This part carries a gearmotor whose 50 mm pinion runs on a fixed rack, and it must let the pinion lift if dirt enters the teeth. It swings on a shoulder screw, 8 mm in diameter with a 5.2 mm shoulder; take that as datum. The pinion's axis lies 73 mm left and 3.5 mm below. The motor has a 12 mm pilot there and four M3 holes on a 15.5 mm radius about a point 7 mm higher, at 0, 60, 120 and 180°. Two M3 encoder spacers stand 27 right and 19 up, and 3 left and 33 up, from the pinion. A flat base lies 15 mm below the datum. On it, 70 mm to the right, stands a 74 N spring, 8.8 mm inside and 32 mm high, round a screw head 4 mm high. The rack pushes with 47 N at most, 28.5 mm below the datum. One is made a year.

First the balance about the pivot. At 47 N the rack's push gives 47 x 28.5 N mm, and the tooth thrust, 17 N at 73 mm, adds to it: about 2.6 N m. The spring holds with 74 x 70 = 5.2 N m, twice that, so only dirt lifts the pinion.

All features lie in one plane, so I laser-cut the part from 5 mm 6061 plate, then ream, countersink and tap it. A foot at the far left rests on the base and sets the backlash; beyond it the lower edge rises 1.5 mm, so that only the foot touches. At the right a 4 mm tang hangs inside the spring. It keeps the spring in place and meets the screw head after 5 mm, which limits the swing.

The plate must turn freely under the shoulder screw. A 15 mm spot face takes it down to 4.8 mm there, which leaves 0.4 mm of end play. Countersunk motor screws keep the front clear for the pinion.

The part in CadQuery (millimetres):

```python
"""Drive plate. A foot at the left rests on the base and sets the backlash; the tang at the right guides the spring and limits the lift.
The origin lies on the base's top face, 27 left of the shoulder screw's axis and 15 below it, at the plate's back; +Y is up and +Z points to the front, where the pinion is."""

from math import cos, radians, sin
import cadquery as cq

CLEARANCE = {2: 2.4, 3: 3.4, 4: 4.5, 5: 5.5, 6: 6.6, 10: 10.5, 14: 14.5}
SUNK_HEAD = 2.24  # ISO 10642 head, in diameters
LEAD_IN = 0.5

RAIL_Z = 473
BLOCK_H = 44
X_MODULE = 2.5
X_TEETH = 20
RACK_TOP = 19
RACK_PITCH_Z = RACK_TOP - X_MODULE
BASE_T = 8
BASE_Z = RAIL_Z + BLOCK_H / 2 + BASE_T
RAIL_BELOW = RAIL_Z - BASE_Z
X_PINION = (-46, RAIL_BELOW + RACK_PITCH_Z + X_MODULE * X_TEETH / 2)
X_MOTOR_OFFSET = 7
X_MOTOR_PILOT = 12
X_MOTOR_SCREWS = [(15.5 * cos(radians(a)), X_MOTOR_OFFSET + 15.5 * sin(radians(a))) for a in (0, 60, 120, 180)]
DRIVE_T = 5
DRIVE_PIVOT = (27, 15)
SPRING_X = 97
SPRING_L = 32
TANG_W = 4
TANG_Z = 9
SPACERS = [(27, 19), (-3, 33)]
SPACER_M = 3
SHOULDER_D, SHOULDER_OVER = 8, 0.2  # DIN 923 M6; its shoulder is this much longer than its nominal length
DRIVE_END_PLAY, DRIVE_SPOT_D = 0.4, 15  # under the pivot screw's head the plate is spot-faced to size, measured from its back


def on_drive(u, v):
    return (X_PINION[0] + u, X_PINION[1] + v)


left, tang = X_PINION[0] - 23, (SPRING_X - TANG_W / 2, SPRING_X + TANG_W / 2)
# a corner (u, v, r) is rounded
outline = [(left, 0), (left + 10, 0), (left + 12, 1.5), (DRIVE_PIVOT[0], 1.5), (64, 12, 8), (80, SPRING_L, 4), (tang[0], SPRING_L), (tang[0], TANG_Z), (tang[1], TANG_Z), (tang[1], SPRING_L),
           (SPRING_X + 9, SPRING_L), (SPRING_X + 9, SPRING_L + 11, 3), (72, SPRING_L + 11, 6), (54, 29, 8), (-2, 29, 8), (-14, 40, 8), (-44, 52, 8), (left, 46, 8)]

plate = cq.Workplane("XY").polyline([c[:2] for c in outline]).close().extrude(DRIVE_T)
for u, v, r in (c for c in outline if len(c) == 3):
    plate = plate.edges("|Z").edges(cq.selectors.NearestToPointSelector((u, v, DRIVE_T / 2))).fillet(r)

result = (
    plate.faces(">Z").workplane(origin=(0, 0, DRIVE_T))
    .pushPoints([on_drive(0, 0)]).cskHole(X_MOTOR_PILOT, X_MOTOR_PILOT + 2 * LEAD_IN, 90)
    .pushPoints([DRIVE_PIVOT]).cboreHole(SHOULDER_D, DRIVE_SPOT_D, DRIVE_END_PLAY - SHOULDER_OVER)
    .pushPoints([on_drive(u, v) for u, v in X_MOTOR_SCREWS]).cskHole(CLEARANCE[3], SUNK_HEAD * 3, 90)
    .pushPoints([on_drive(u, v) for u, v in SPACERS]).hole(SPACER_M)
)
```
